Stair edges and table legs hit a walking robot just above the ankle, where a crank and a push rod move the foot. Design the guard for the outer half of the right lower leg.

Datum: knee axis, middle plane of the leg; x forward, y outward, z up.

- Tapped M3 seats on the leg's frame at (22, 18.5, -190) and (4, 16, -240), facing outward.
- An inner guard meets it at y = 0; a shin cover ends above it at z = -118.
- The crank turns about x = 19, z = -152 and points rearward, with its joint 30 mm out. That joint reaches y = 40.5.
- The rod leads down to the heel at (-30, 24, -295) and must not touch the guard.
- The foot pitches from -50° to 30° about z = -300 and rolls 15° to either side about z = -318, in a shoe with a fabric collar that dips to z = -299 at the side.
- The ankle's side should be covered as far as the foot allows.
- Yearly need: 1,000.

The crank's joint at y = 40.5 sets the width. I let the outside reach 46 mm there with a 2 mm wall, and narrow it to 41 mm further down, where the rod has come inward.

The lower edge can't be level. The shoe rises in front and behind as the foot pitches, but hardly at the side. I cut the edge up to about z = -256 in front and -258 behind and leave a rounded flap down toward the ankle, to z = -278, between them. Roll lifts the shoe's side by some 11 mm, which leaves 10 mm under the flap while the foot is level. The soft collar still rubs near the ends of the motion: with the toes 30° down, its heel would rise some 6 mm past the rear edge, and its side comes up to the flap too. So the whole lower edge must move up by 10 mm. That clears the heel by some 4 mm and still leaves a flap down to z = -268.

PC-ABS takes knocks well, and the curved form at 1,000 a year calls for moulding. Both ends are open and the flanks lean by 1.5°, so the piece leaves a straight mould outward. The frame lies some 25 mm inside the skin. Two long tapered bosses bridge that distance, and the M3 heads sit at the bottom of their wells, on 1.5 mm floors.

The part in FreeCAD (millimetres):

```python
"""Right outer shin guard. Y points to the robot's left, so outward is -Y in the result; the left guard is drawn first and then mirrored."""

import math
import FreeCAD as App
import Part
from FreeCAD import Vector

Y = Vector(0, 1, 0)

WALL, SEAM = 2, 0.2
SKIN_DRAFT = 1.5
DRAFT = 0.75
LEAN, TAPER = (math.tan(math.radians(angle)) for angle in (SKIN_DRAFT, DRAFT))
# Each row: z, x0, x1, y0, y1, exponent of the superellipse
GUARD_SKIN = [(-278, -44, 24, -38.5, 38.5, 4), (-250, -43, 28, -41, 41, 4), (-205, -42, 41, -43.5, 43.5, 4),
              (-172, -45, 54, -46, 46, 4), (-142, -39.5, 56, -47.5, 46, 4.4), (-118.2, -35.8, 53, -48.5, 45, 4.9)]


def superellipse(angle, n):
    c, s = math.cos(math.radians(angle)), math.sin(math.radians(angle))
    r = (abs(c) ** n + abs(s) ** n) ** (-1 / n)
    return r * c, r * s


def even(rows, count=18):
    """Rows at even steps, on curves that pass through the given ones and never overshoot them."""
    steps = [math.hypot(b[0] - a[0], max(abs(v - u) for u, v in zip(a[1:5], b[1:5]))) for a, b in zip(rows, rows[1:])]
    steps = [h ** 0.75 for h in steps]
    rates = [[(v - u) / h for u, v in zip(a, b)] for a, b, h in zip(rows, rows[1:], steps)]
    slopes = [rates[0], *([2 * p * q / (p + q) if p * q > 0 else 0 for p, q in zip(a, b)] for a, b in zip(rates, rates[1:])), rates[-1]]
    out = []
    for i in range(count):
        s, k = i * sum(steps) / (count - 1), 0
        while k < len(steps) - 1 and s > steps[k]:
            s, k = s - steps[k], k + 1
        t, h = s / steps[k], steps[k]
        out.append([(1 + 2 * t) * (1 - t) ** 2 * a + t * (1 - t) ** 2 * h * p + t * t * (3 - 2 * t) * b + t * t * (t - 1) * h * q
                    for a, b, p, q in zip(rows[k], rows[k + 1], slopes[k], slopes[k + 1])])
    return out


def stations(skin, wall):
    """The rows of a loft; with wall, those of the room inside it, which runs past an open end."""
    last = len(skin) - 1

    def slope(k, i):
        a, b = skin[max(k - 1, 0)], skin[min(k + 1, last)]
        return (b[i] - a[i]) / (b[0] - a[0])

    rows = [(r[0], *(r[i] + wall * math.hypot(1, slope(k, i)) * (1 if i % 2 else -1) for i in range(1, 5)), r[5]) for k, r in enumerate(skin)]
    if wall:
        for up, k in ((1, 0), (-1, last)):
            rows[k] = [size - up * 0.5 * slope(k, i) for i, size in enumerate(rows[k])]
    return even(rows, 10)


def half_body(skin, wall=0):
    """What lies on the +Y side of a skin's seam. Flanks lean in from the seam and the rim of an open end leans out, so that a straight mould leaves them."""
    rows, sections = stations(skin, wall), []

    def depth(row):
        return (row[4] - row[3]) / 2 + wall

    for row in rows:
        share = (row[0] - rows[0][0]) / (rows[-1][0] - rows[0][0])
        reach, foot, points = abs(row[4]), -0.1 * (1 + wall), []
        for across, out in (superellipse(10 * k, row[5]) for k in range(19)):
            v = foot + (reach - foot) * out
            u = (row[1] + row[2] + (row[2] - row[1]) * across) / 2 - across * LEAN * (v - 0.4 * depth(row))
            z = row[0] + (1 - share) * TAPER * (depth(rows[0]) - v) - share * TAPER * (depth(rows[-1]) - v)
            points.append(Vector(u, v, z))
        curve = Part.BSplineCurve()
        curve.interpolate(Points=points, Parameters=[float(k) for k in range(19)])
        sections.append(Part.Wire([curve.toShape(), Part.LineSegment(points[-1], points[0]).toShape()]))
    return Part.makeLoft(sections, True, False, False, 8)


FAR = 400
CLEARANCE = {2: 2.4, 2.5: 2.9, 3: 3.4, 4: 4.5, 5: 5.5}


def pegs(places, d, start, end):
    """A round of diameter d along Y from each place."""
    return [Part.makeCylinder(d / 2, end - start, p + Y * start, Y) for p in places]


def posts(places, d, start, end):
    """A moulded round along Y from each place, which widens from d at its start."""
    return [Part.makeCone(d / 2, d / 2 + TAPER * (end - start), end - start, p + Y * start, Y) for p in places]


COVER_SCREW = 3
BOSS = 9.5
WELL = 6.3
WELL_FLOOR = 1.5


def wells(seats, reach=60):
    return posts(seats, WELL, WELL_FLOOR, reach) + pegs(seats, CLEARANCE[COVER_SCREW], -1, WELL_FLOOR)


def shell(skin, seats):
    """Half a skin, hollowed, with a boss and a well over each seat."""
    room = half_body(skin, WALL)
    for boss in posts(seats, BOSS, 0, 60):
        room = room.cut(boss)
    body = half_body(skin).cut(room)
    # Keeps what lies on the +Y side of the seam
    body = body.cut(Part.makeBox(2 * FAR, FAR + SEAM, 2 * FAR, Vector(-FAR, -FAR, -FAR)))
    for well in wells(seats):
        body = body.cut(well)
    return body


ANKLE_FACE = 22
Z_SHOULDER, PLATE = -8.5, 5
SHIN_HALF, POST_HALF = ANKLE_FACE + Z_SHOULDER + PLATE, 16
GUARD_SEATS = [Vector(22, SHIN_HALF, -190), Vector(4, POST_HALF, -240)]


def opening_profile(y):
    """The outline of the opening at a station on Y; it narrows with the draft."""
    inset, r = TAPER * y, 22
    # Slopes of the two edges that meet at (-18, -283)
    a, b = math.atan2(283 - 252, 50 - 18), math.atan2(283 - 248, 40 + 18)
    # Centre of the round between them
    u = r * (1 / math.cos(a) - 1 / math.cos(b)) / (math.tan(a) + math.tan(b))
    centre = Vector(-18 + u, y, -283 + u * math.tan(b) + r / math.cos(b))
    r += inset
    p1 = Vector(-50 + inset, y, -252 - inset * (math.tan(a) + 1 / math.cos(a)))
    p2 = centre + Vector(-math.sin(a), 0, -math.cos(a)) * r
    p3 = centre + Vector(math.sin(b), 0, -math.cos(b)) * r
    p4 = Vector(40 - inset, y, -248 - inset * (math.tan(b) + 1 / math.cos(b)))
    p5 = Vector(40 - inset, y, -300 + inset)
    p6 = Vector(-50 + inset, y, -300 + inset)
    return Part.Wire([
        Part.LineSegment(p1, p2).toShape(),
        Part.Arc(p2, centre + Vector(0, 0, -r), p3).toShape(),
        Part.LineSegment(p3, p4).toShape(),
        Part.LineSegment(p4, p5).toShape(),
        Part.LineSegment(p5, p6).toShape(),
        Part.LineSegment(p6, p1).toShape(),
    ])


def guard_opening():
    """It leaves a flap over the ankle."""
    return Part.makeLoft([opening_profile(0), opening_profile(50)], True, True)


def make_shin_guard():
    return shell(GUARD_SKIN, GUARD_SEATS).cut(guard_opening())


left = make_shin_guard()

result = left.mirror(Vector(0, 0, 0), Y)
Part.show(result)
```
